Pallets of up to 600 kg roll over this part, the body of a driven conveyor roller. A conveyor has seven; the yearly need is 1,400.

Lengths are from its driven end.
- Driven end: a steel sprocket piece is welded on. Its spigot is 54.9 mm in diameter and 20 mm long, with a shoulder at 0.
- Far end: a plastic cap butts at 1,012 mm and reaches 24 mm in. Its inner part is 55.1 mm across and must sit tight. A 55.7 mm barb on it must snap in, with its catching edge 20.4 mm from the end.
- The pallets' underside runs 30 mm above the axis.
- The bearings sit in the end pieces, 1,050 mm apart.
- Worst load: the whole pallet, 5,886 N, spread along one roller.

The pallet's height above the axis fixes the outside at 60 mm, so the wall is what I choose. With a 3 mm wall the section modulus is 7,290 mm³. The full pallet bends the tube with 5,886 x 1.05/8 = 773 N m, which is 106 MPa. S235 carries that, and is easy to weld.

Bought tube isn't accurate enough inside for a spigot or a press fit. I therefore saw it, face it to 1,012 mm and bore both ends to 55 mm, 25 mm deep. This leaves 2.5 mm of wall, close to the bearings where the bending is small.

At the cap's end a groove of 56 mm diameter runs from 20 to 25 mm deep. The barb snaps behind its edge with 0.4 mm to spare. The tube is zinc plated together with its welded sprocket piece, against rust and scuffing.

CAD program (build123d, mm):

```python
"""Roller tube."""

from functools import cache
from build123d import *

LANE_Y = 538  # half the clear width between the conveyor's two side beams, which carry the rollers
ROLLER_D = 60
ROLLER_WALL = 3
ROLLER_BORE, ROLLER_SEAT, ROLLER_SEAT_L = ROLLER_D - 2 * ROLLER_WALL, 55, 25
ROLLER_END = LANE_Y - 4
HEAD_L = 70
HEAD_SPIGOT = 20
CAP_FLANGE = 6
BARB_GROOVE_D = ROLLER_SEAT + 1
BARB_GROOVE_Z = 20
TUBE_L = 2 * ROLLER_END - (HEAD_L - HEAD_SPIGOT) - CAP_FLANGE
STANDING = (Align.CENTER, Align.CENTER, Align.MIN)
HANGING = (Align.CENTER, Align.CENTER, Align.MAX)


@cache
def make_roller_tube():
    with BuildPart() as tube:
        Cylinder(ROLLER_D / 2, TUBE_L, align=STANDING)
        Hole(ROLLER_BORE / 2)
        with Locations((0, 0, 0), (0, 0, TUBE_L)):
            Hole(ROLLER_SEAT / 2, ROLLER_SEAT_L)
        with Locations((0, 0, TUBE_L - BARB_GROOVE_Z)):
            Cylinder(BARB_GROOVE_D / 2, ROLLER_SEAT_L - BARB_GROOVE_Z, align=HANGING, mode=Mode.SUBTRACT)
    return tube.part


result = make_roller_tube()
```
